Each motor rotor needs one of these at either end, 6,000 a year in all. It closes the ends of the magnet rows, and it gives the balancing operator metal to take away.

Datum: the end face of the rotor's steel sleeve, on the axis. The plate lies flat against that face. The shaft through it is 32.04 mm across. The sleeve is 55.8 mm across, with magnets outside it up to 64 mm. A resin-glass band with a 64 mm bore is wound over the magnets and runs 2 mm on to the plate. At the front a 36 mm collar on the shaft leaves exactly 4 mm, which the plate must fill, because the sleeve is pressed up against it; at the rear 5 mm is free.

It turns at up to 6000 rpm, gets hot with the rotor, and carries no torque. It must not give the magnets' flux a short way round at their ends.

A steel plate would bridge the magnet ends, so this one is aluminium, 6061, which is also quick to drill. It is a plain ring, turned from tube and parted off, then faced on the parted side.

The outside is 63.9 mm, just under the band's bore, so the band runs smoothly from magnets to plate. The bore is 32.1, a slip fit that leaves a thin film for glue. With no torque to carry, glue and band are enough.

At 4 mm thick, it fills the space at the front collar, gives the band its 2 mm and still takes a useful dimple. One 6 mm across and 2.5 deep, at 28 mm radius, removes 0.19 g, or about 5 g·mm, if it is cut with a flat-ended cutter, which leaves 1.5 mm of plate under it. An ordinary 118° drill stopped with its point 2.5 mm deep takes only 0.10 g, or 2.8 g·mm; sunk 2.5 mm at full width, its point would be 4.3 mm deep, through the plate and at the magnets. So dimples are cut flat, rotor by rotor. Both edges, inside and out, are broken by 0.5 mm so that the plate starts easily on the shaft and does not cut the tape.

CAD program (build123d, mm):

```python
"""Balancing plate."""

from build123d import *

LEAD_IN = 0.5
CORE_SEAT_D = 32
ROTOR_D = 64
BALANCE_T = 4
GLUE_PLAY = 0.1
BALANCE_D, BALANCE_BORE = ROTOR_D - GLUE_PLAY, CORE_SEAT_D + GLUE_PLAY
outside = BALANCE_D
bore = BALANCE_BORE
length = BALANCE_T
outer_break = LEAD_IN
inner_break = LEAD_IN

with BuildPart() as tube:
    with BuildSketch():
        Circle(outside / 2)
        Circle(bore / 2, mode=Mode.SUBTRACT)
    extrude(amount=-length)
    for d, size in ((outside, outer_break), (bore, inner_break)):
        if size:
            chamfer([e for e in tube.edges().filter_by(GeomType.CIRCLE) if abs(e.radius - d / 2) < 1e-4], size)

result = tube.part
```
